A machine column of 165.1 mm pipe, 4.8 mm thick, is welded all round with a 5 mm fillet to a round foot 330 mm across, and takes a bending moment of 3.3 kN m there, from any side as the arm above it swings. Four braces, at 20, 110, 200 and 290 degrees, are to relieve that weld. On a 270 mm circle the foot also has six M16 screws with 24 mm heads, at 35 degrees and every 60 from there, and three M12 jack screws with 18 mm heads at 0, 120 and 240 degrees, all of which a key must reach; 480 braces a year are needed, for indoor use.

The moment puts only 35 MPa into the pipe, but that is a lot for a fillet weld that is loaded in turn from every side. A tall triangular rib carries part of it past the weld. I make it 250 mm high on a 70 mm foot, laser-cut from 9.5 mm S235, which welds readily to pipe and foot.

The rib ends at a radius of 153 mm, so 12 mm of the disc is left for the weld round its toe. The nearest jack head, 10 degrees away, clears the rib's face by 135 × sin 10° − 9 − 4.77 = 9.7 mm, and the nearest M16 head by 18.

The inner corner is cut off by 12 mm, so the rib passes over the 5 mm fillet. The toe is 12 mm high and the top 8 mm wide, because a sharp point would burn away in welding.

The model, in CadQuery:

```python
"""Gusset."""

import cadquery as cq

T10 = 9.53
GUSSET = (70, 250)


def rib(foot, height, thickness, snipe):
    return (
        cq.Workplane("XY")
        .polyline([(0, snipe), (snipe, 0), (foot, 0), (foot, snipe), (0.7 * snipe, height), (0, height)])
        .close()
        .extrude(thickness)
    )


result = rib(*GUSSET, T10, 12)
```
